Two half shells make the body of a tin toy. At each shoulder both have a tab standing outward, back to back at the seam, and something has to tie the pair together.

- Each tab is 3 mm wide and 0.3 mm thick, with a 0.15 mm inside radius where it leaves its shell. It stands 2.85 mm out from the shoulder. After fitting, the tabs are folded away from each other, and then reach 2.7 mm to either side of the seam.
- The pair stands on a flat cut at 45 degrees across the shoulder, 4.5 mm long, that runs into 2 mm radii.
- Winding the toy can pry the halves apart with about 1.3 N.
- An arm swings past, 1.5 mm from the body's side.
- It stays in sight and under the owner's fingers.
- Both shells and this part are lacquered before assembly.
- 100,000 a year, fitted by hand.

The tabs themselves do the holding once they are folded. All that is needed is a flat plate with one slot, which keeps the two roots together and gives the folds something to bear on.

The slot is 3.2 x 0.9 mm. That is 0.1 mm of play at each end of a tab, and across it two sheets of 0.3 mm plus their two 0.15 mm bend radii.

Outside, the plate is 6 x 3 mm with fully round ends, so there is no corner to catch a finger. This leaves 1.05 mm of metal beside the slot and 1.4 mm at its ends, plenty for 1.3 N. The ends reach only a little over the shoulder's radii and stay clear of the arm.

The folded tabs reach 1.2 mm past the plate's long sides. Left straight, their tips would stand 0.3 mm off the shell and could catch a finger, so they are pressed down onto the shell as the last step of folding.

It is stamped from the same 0.3 mm DC01 sheet as the shells, tumbled until no burr is left to cut a finger, then tinned and lacquered. Being symmetrical, it fits either way round.

The part in build123d (millimetres):

```python
"""Shoulder clip. A flat slotted plate that ties the two halves' seam tabs together; it does not spring."""

from build123d import *

TIN = 0.3  # tinplate of the shells
TIN_BEND = 0.15  # inside radius of a tinplate tab
TAB_W = 3
SLOT_PLAY = 0.1  # on each side of a tab
CLIP_L, CLIP_W = 6, 3
SEAM_SLOT = (TAB_W + 2 * SLOT_PLAY, 2 * (TIN + TIN_BEND))

with BuildPart() as clip:
    with BuildSketch():
        SlotOverall(CLIP_L, CLIP_W)
        RectangleRounded(*SEAM_SLOT, 0.15, mode=Mode.SUBTRACT)
    extrude(amount=TIN)

result = clip.part
```
